- Close the rear of the box-shaped cover at each end of a router's crossbeam. One cover holds a motor; the other is empty.
- The cover's wrap-round wall is already designed in 1.5 mm steel sheet. Datum: its open end, at mid-height. Outside, it is 173.4 mm high and reaches 120 mm from the datum.
- Its two far corners are cut off, 20 mm along and 22 mm in height. All four bends have a 3 mm outside radius.
- The motor's side is 13 mm inside the wall's rear edge. The beam's end reaches 16 mm into the cover, and its back is 0.4 mm inside that edge.
- The wall and the front plate already have the vents and the fixing screws.
- Only dust and an occasional hand load it. The closed cover comes off in one piece, and its seams must not show.
- 400 a year.

A flat plate is enough, since the rest of the cover already gives it depth, vents and fixings. I laser-cut it from 1.5 mm DC01, the same thickness as the wall, so both edges melt evenly when welded.

The plate lies on the wall's rear edge and follows its outside: 120 x 173.4 mm, with the two cut corners and 3 mm radii at the four bends. That puts the seam on an outside corner, where it can be ground flush and disappear under paint. An inset plate would leave a step, and its 1.5 mm would strike the beam's end, which leaves only 0.4 mm.

The fourth side is straight and open to the beam. There are no holes, and the outline is the same above and below its middle, so one piece fits either end of the beam. It stays flat and keeps the full 13 mm from the motor and the 0.4 mm from the beam's end. Any weld that comes through inside, within 16 mm of the open end, is filed off so that the cover still slips on.

The model, in CadQuery:

```python
"""Cap back."""

import cadquery as cq

SHEET = 1.5
BEAM_H = 170
CAP_L = 120
CAP_CORNER = (20, 22)
CAP_PLAY = 0.4
CAP_H = BEAM_H + 2 * SHEET + CAP_PLAY


def cap_line():
    cut_x, cut_z = CAP_CORNER
    return [(0, CAP_H / 2), (CAP_L - cut_x, CAP_H / 2), (CAP_L, CAP_H / 2 - cut_z), (CAP_L, cut_z - CAP_H / 2), (CAP_L - cut_x, -CAP_H / 2), (0, -CAP_H / 2)]


result = (
    cq.Workplane("XZ")
    .polyline(cap_line())
    .close()
    .extrude(SHEET)
    .edges("|Y and (not <X)")
    .fillet(2 * SHEET)
)
```
